This part joins a gear's output cup to a hollow shaft, and at the same time closes the shaft's bearing pair. Take z = 0 at the shaft's end face, positive into the shaft.

The shaft has a 16 mm bore and eight M3 threads on a 24 mm circle. Two angular-contact bearings sit on its 40 mm journal. Their inner rings reach 44 mm diameter. Pressing them together closes the gap ground between them and sets 240 N of preload. They then still stand 0.02 mm proud of the shaft's end. A fixed lip of 49 mm bore surrounds the space.

The gear cup's boss has its face at z = -3.7. It is 32 mm across, with a 16 mm bore and eight 3.5 mm holes on the same circle. Only the nearest 2.3 mm of that bore is free.

Peak torque is 20 N·m. It works in vacuum from -35 to +70 °C. We need 4 a year.

One disc does both jobs: it is clamped between boss and shaft, and its rim pushes the inner rings together. The two faces set its thickness at 3.7 mm.

The rim is 43.5 mm across. It overlaps the rings beyond their 40 mm bore and clears the fixed lip by 2.75 mm. When the screws pull the disc against the shaft, the rim springs by the 0.02 mm that the rings stand proud. Titanium grade 2 suits this: it is about half as stiff as steel, and its thermal growth is nearer to the bearings' than aluminium's.

Spigots of 15.97 mm centre the gear and the shaft. They are 2 mm and 3 mm long, so the first stays within the free part of the boss. Eight 3.4 mm holes pass the screws. At peak torque the joint carries 20 / 0.012 = 1,670 N, or 208 N a screw.

The disc is turned from bar in two chuckings, then drilled. It has a 12 mm bore.

The model, in build123d:

```python
"""Preload disc. The shaft's end face, the brief's z = 0, is at z = 43 here (PAIR_END); z points into the shaft."""

import math
from build123d import *

LEAD_IN = 0.3
PLAY = 0.03  # off the shaft of a pilot
CLEARANCE = {2: 2.4, 2.5: 2.9, 3: 3.4, 4: 4.5, 6: 6.6}
OUTPUT_BEARING = (40, 52, 7)
GEAR_W = 7.5
GEAR_L = 33.5
GEAR_BORE = 16
GEAR_BOSS_PCD = 24
GEAR_BOSS_N = 8
GEAR_HUB_OUT = 4.7
GEAR_SEAT = 18
GEAR_BACK = GEAR_SEAT - GEAR_W
GEAR_HUB_END = GEAR_BACK - GEAR_HUB_OUT
GEAR_OUTPUT = GEAR_HUB_END + GEAR_L
OUTPUT_FACE = 57
PAIR_END = OUTPUT_FACE - 2 * OUTPUT_BEARING[2]
INNER_SHOULDER = 43.5


def polar(radius, angle, y=0):
    return radius * math.cos(math.radians(angle)), y + radius * math.sin(math.radians(angle))


def circle_of(pcd, count, start=0):
    return [polar(pcd / 2, start + k * 360 / count) for k in range(count)]


def stepped(start, *steps):
    """Corners (radius, z) of a turned face from start upward; a step is (diameter, end), a cone (diameter, diameter, end)."""
    corners = []
    for *diameters, end in steps:
        corners += [(diameters[0] / 2, start), (diameters[-1] / 2, end)]
        start = end
    return [c for k, c in enumerate(corners) if not k or c != corners[k - 1]]


def turned_outline(outside, inside=None):
    """The half section of a turned piece, anticlockwise, with a lead-in on each square outer edge."""
    ring = [Vector(c) for c in outside + (inside or [(0, outside[0][1]), (0, outside[-1][1])])[::-1]]
    points = []
    for before, corner, after in zip(ring[-1:] + ring, ring, ring[1:] + ring[:1]):
        come, go = corner - before, after - corner
        sharp = come.normalized().cross(go.normalized()).Z > 0.99 and corner.X > 0 and min(come.length, go.length) > 2.5 * LEAD_IN
        points += [corner - come.normalized() * LEAD_IN, corner + go.normalized() * LEAD_IN] if sharp else [corner]
    return [(round(p.X, 4), round(p.Y, 4)) for p in points]


def half_section(outside, inside=None):
    with BuildSketch(Plane.XZ, mode=Mode.PRIVATE) as section:
        Polygon(*turned_outline(outside, inside), align=None)
    return section.sketch


PRELOAD_DISC = (stepped(GEAR_OUTPUT - 2, (GEAR_BORE - PLAY, GEAR_OUTPUT), (INNER_SHOULDER, PAIR_END), (GEAR_BORE - PLAY, PAIR_END + 3)), stepped(GEAR_OUTPUT - 2, (12, PAIR_END + 3)))
CUP_SCREWS = circle_of(GEAR_BOSS_PCD, GEAR_BOSS_N)

with BuildPart() as disc:
    revolve(half_section(*PRELOAD_DISC), Axis.Z)
    with Locations((0, 0, PAIR_END)), Locations(*CUP_SCREWS):
        Hole(CLEARANCE[3] / 2)

result = disc.part
```
